At one end of a linear axis a carriage must be stopped by a rubber buffer, always at the same place. Design the piece that holds this buffer. It stands on a milled seat with a datum edge, its front face against the end of a 12 mm wide, 8 mm high guide rail. Two M3 screws hold it, 9 and 18 mm behind that face, with heads 5.5 mm across; the rail's own screws clamp 3.5 mm of material, and the same screws should serve. The buffer's 2.9 mm stem is pressed in 12.2 mm above the seat, and its 6 mm head must be backed fully. A stalled motor pushes with 75 N. Behind the face, a belt tensioner can come as near as 5 mm from 10.4 mm above the seat, and its pulley reaches over the face from 17.7 mm. 4000 are needed a year.

The push is above the seat and the screws are behind the face, so the natural shape is an angle. Its section is constant, so it is sawn in 12 mm lengths from an extruded 6063-T6 bar and drilled in a jig. The 12 mm width matches the rail, and both line up on the same datum edge.

The upright is 4 mm thick, which leaves 1 mm to the tensioner at its nearest. It is 16 mm high, so the buffer's head is backed all round and the pulley passes above. Bending at the top of the foot is 75 × 8.7 = 650 N mm on 12 × 4²/6 = 32 mm³, or 20 MPa.

The foot is 3.5 mm thick, so the rail's screws fit here too, and it reaches 22 mm back, beneath the tensioner. A 2 mm radius strengthens the inner corner and still clears the first screw head by 0.25 mm. The stem's hole is 2.5 mm, tight on the rubber.

CAD program (CadQuery, mm):

```python
"""End stop. An angle on the rail's seat, against the datum edge and the rail's end: it ends the stroke wherever the belt tensioner is set.
The seat lies at z = 8 and the front face at y = 0, with the foot toward -y."""

import cadquery as cq

CLEAR = {2: 2.2, 3: 3.4, 5: 5.5}
EDGE_R = 0.4
SEAT_Z = 8
RAIL_W = 12
RAIL_UNDER_HEAD = 3.5
BUFFER_Z = 20.2
BUFFER_HOLE = 2.5
STOP_L, STOP_T, STOP_TOP = 22, 4, 24
STOP_HOLES = (-18, -9)  # from its face


def stop_section():
    """The end stop's section, as (y, z) from its face."""
    return [(0, SEAT_Z), (0, STOP_TOP), (-STOP_T, STOP_TOP), (-STOP_T, SEAT_Z + RAIL_UNDER_HEAD),
            (-STOP_L, SEAT_Z + RAIL_UNDER_HEAD), (-STOP_L, SEAT_Z)]


outline = stop_section()
stop = (
    cq.Workplane("YZ")
    .polyline(outline).close()
    .extrude(RAIL_W / 2, both=True)
    .edges(cq.selectors.NearestToPointSelector((0, -STOP_T, SEAT_Z + RAIL_UNDER_HEAD)))
    .fillet(2)
    .edges("|X and (<Y or >Y or >Z)")
    .fillet(EDGE_R)
)
stop = (
    stop.copyWorkplane(cq.Workplane("XY", origin=(0, 0, SEAT_Z)))
    .pushPoints([(0, y) for y in STOP_HOLES])
    .circle(CLEAR[3] / 2)
    .cutBlind(RAIL_UNDER_HEAD)
)
stop = (
    stop.copyWorkplane(cq.Workplane("XZ", origin=(0, 0, BUFFER_Z)))
    .circle(BUFFER_HOLE / 2)
    .cutBlind(STOP_T)
)

result = stop
```
